This rod joins an air piston to the moving end plate of a slide. Positions are in mm behind the plate's rear face, with the slide retracted.

- Ahead of the face, the rod passes a 13 mm hole. A collar with an 11 mm recess is clamped on its end at -4 by an M6 screw that enters 8 mm.
- 5.5 to 9: a ring with a 12.4 mm bore.
- 9 to 13: a seal for a 12 mm rod, whose free lip measures 11.6 mm.
- 13.5 to 32: a 12.1 mm bearing bore.
- 82.5 to 84.5: a urethane bumper with an 11.7 mm bore, stretched onto the rod. It meets the bearing's rear end when the travel is done.
- From 84.5: a 7 mm spacer with an 8.05 mm bore, then an 8 mm thick piston tapped M8.

The travel is 50.5 mm. Air pushes with 344 N and pulls with 265 N. The collar screw is tightened with the plate in place and run out, so the rod must be held from behind it. The seal goes on over the front end. Air is oil free, and the rod is greased. 3,000 a year.

Seal and bearing set the 12 mm diameter. I turn the rod from 303 stainless, which resists damp air, mill its flats, and grind the 12 mm surface centreless for the lip.

The front 10.5 mm is a 10.9 mm nose. It fits the collar's recess and is thinner than the 11.6 mm lip, so the seal first touches the 15 degree cone behind it and never the flats. These are 9 mm across and 6 mm long, and start at the plate's rear face, where a spanner reaches them. An M6 thread 12 mm deep takes the collar screw.

At the rear, a shoulder 88.5 mm from the front clamps the spacer. The M8 stud is 15 mm long, for 7 mm of spacer and 8 mm of piston. Its relief is 6.3 mm across, where the pull makes 265 / 31 = 8.5 MPa.

CAD program (build123d, mm):

```python
"""Rod. z = 0 is its front end; the stud at the rear carries the piston."""

import math
from collections import namedtuple
from build123d import *

DOWN = (0, 0, -1)
SIDES = (1, -1)
LOW = (Align.CENTER, Align.CENTER, Align.MIN)
Tap = namedtuple("Tap", "d pitch drill depth drilled")  # thread to the tap's tip, and tap drill, each with its depth
MOUTH = 0.3  # chamfer at the mouth of a hole
LEAD_ANGLE = 15  # of every cone that a seal is pushed over
LEAD_RUN = 0.5 / math.tan(math.radians(LEAD_ANGLE))  # its length for each millimetre of diameter
STROKE = 50
OVERRUN = 0.5  # the rod's travel beyond the stroke, until its bumper meets the bearing's end
ROD_D = 12
BODY_FRONT = 2.5
RING_GROOVE_W = 1.3
RING_MARGIN = 1.7
FRONT_RING_FACE = BODY_FRONT + RING_MARGIN + RING_GROOVE_W
POCKET_FLOOR = 3
COLLAR_RECESS = 1
COLLAR_FIT = 0.1
COLLAR_SOCKET_D = 11
SUPPORT_L = 3.5
COVER_FRONT = FRONT_RING_FACE + SUPPORT_L
COVER_L = 23
ROD_BUMPER_T = 2
ROD_FRONT = -POCKET_FLOOR - COLLAR_RECESS
ROD_SHOULDER = COVER_FRONT + COVER_L + OVERRUN + STROKE + ROD_BUMPER_T
ROD_L = ROD_SHOULDER - ROD_FRONT
ROD_TAP = Tap(6, 1, 5, 12, 15)
ROD_NOSE_D, ROD_NOSE_L = COLLAR_SOCKET_D - COLLAR_FIT, 10.5  # thinner than the lip of the rod seal, which never touches the flats
ROD_FLATS, ROD_FLATS_AT, ROD_FLATS_L = 9, -ROD_FRONT, 6  # wholly behind the end plate
HOLDER_L = 7
PISTON_L = 8
PISTON_TAP = Tap(8, 1.25, 6.8, PISTON_L, PISTON_L)
STUD_L, STUD_RELIEF_D, STUD_RELIEF_W, STUD_CHAMFER = HOLDER_L + PISTON_L, 6.3, 2.5, 0.8


def facing(way, points):
    """A place at each point, with its z along way."""
    return [Plane(point, z_dir=way).location for point in points]


def tapped_holes(tap, way, points, mouth=MOUTH):
    with Locations(*facing(way, points)):
        CounterSinkHole(tap.d / 2, tap.d / 2 + mouth, tap.depth, 90)
        Hole(tap.drill / 2, tap.drilled)


def half_section(points):
    """The half section of a round piece about z, from (diameter, z) corners."""
    with BuildSketch(Plane.XZ) as section:
        with BuildLine():
            Polyline([(d / 2, z) for d, z in points], close=True)
        make_face()
    return section.sketch


stud, end = PISTON_TAP.d, ROD_L + STUD_L
lead = ROD_NOSE_L + (ROD_D - ROD_NOSE_D) * LEAD_RUN  # eases the rod seal on
with BuildPart() as rod:
    revolve(half_section([
        (0, 0), (ROD_NOSE_D - 2 * MOUTH, 0), (ROD_NOSE_D, MOUTH), (ROD_NOSE_D, ROD_NOSE_L), (ROD_D, lead),
        (ROD_D, ROD_L - MOUTH), (ROD_D - 2 * MOUTH, ROD_L), (STUD_RELIEF_D, ROD_L), (STUD_RELIEF_D, ROD_L + STUD_RELIEF_W),
        (stud, ROD_L + STUD_RELIEF_W), (stud, end - STUD_CHAMFER), (stud - 2 * STUD_CHAMFER, end), (0, end)]))
    tapped_holes(ROD_TAP, DOWN, [(0, 0, 0)])
    with Locations([(0, s * (ROD_FLATS + ROD_D) / 2, ROD_FLATS_AT) for s in SIDES]):
        Box(ROD_D, ROD_D, ROD_FLATS_L, align=LOW, mode=Mode.SUBTRACT)

result = rod.part
```
